A chain idler must be held off the steel crank that adjusts it. The gap from the crank's face to the idler's bearing is 32 mm. The bearing's inner ring is 10 mm in the bore, 15 mm outside and 9 mm wide, and the sprocket turns round it. An M10 bolt comes in from the idler's side, passes through ring and gap, and screws into the crank; it is tightened to about 18 kN.

When the robot reverses with all its pull on one axle, the chain presses on the middle of the idler with up to 3.4 kN once it is fully worn, square to the bolt. Only the inner ring may be touched, never the turning sprocket. It sits inside the hull, among oily chains. We use two per robot, 50 a year.

The bolt alone would bend over that gap, so a stiff post round it takes the bending and the bolt clamps it. It is turned from C45 and blackened; oil from the chains does the rest.

The post is 24 mm in diameter and 32 mm long, with a 10.2 mm bore for the bolt. The chain's force acts 36.5 mm from the crank: 3,400 × 0.0365 = 124 N m. On a section of 1,313 mm³ that is 95 MPa. The foot is the weak spot. Under 18 kN of clamp, that moment shifts the pressure 124 / 18 = 6.9 mm off centre. This is inside the foot's 11.5 mm radius, so the post doesn't tip, but one edge lifts. Nor does the clamp alone keep the foot from sliding: at a friction of 0.15 it holds 18 × 0.15 = 2.7 kN of the 3.4 kN, and less with oil. The post can then slip by up to 0.2 mm, until its bore bears on the bolt. Even the whole 3.4 kN puts only 3,400 / 52 mm² = 65 MPa of shear on the bolt's core, but slipping can work it loose, so it goes in with medium thread locker. The joint has to be tested, and the bolt's torque kept.

At the idler end a 4.5 mm chamfer brings the nose down to 15 mm, the inner ring's own diameter, so the sprocket turns free. The clamp puts 18,000 / 95 mm² = 189 MPa on that nose, which leaves aluminium too little margin.

The part in CadQuery (millimetres):

```python
"""Rear idler post."""

import cadquery as cq

LEAD_IN = 0.5
SPROCKET_L = 25
DRIVE_CHAIN = (12.7, 8.5, 7, 17)  # 08B-1: pitch, roller, tooth width, width over the pins
CHAIN_ROWS = [k * SPROCKET_L - DRIVE_CHAIN[2] / 2 for k in (1, 2)]
IDLER_W = 9
CRANK_T = 10

row = 1

length = CHAIN_ROWS[row] - IDLER_W / 2 - CRANK_T
post = (
    cq.Workplane("XY")
    .circle(12)
    .extrude(length)
    .faces("<Z")
    .edges()
    .chamfer(LEAD_IN)
    .faces(">Z")
    .edges()
    .chamfer(4.5)
    .faces(">Z")
    .workplane()
    .hole(2 * 5.1)
)

result = post
```
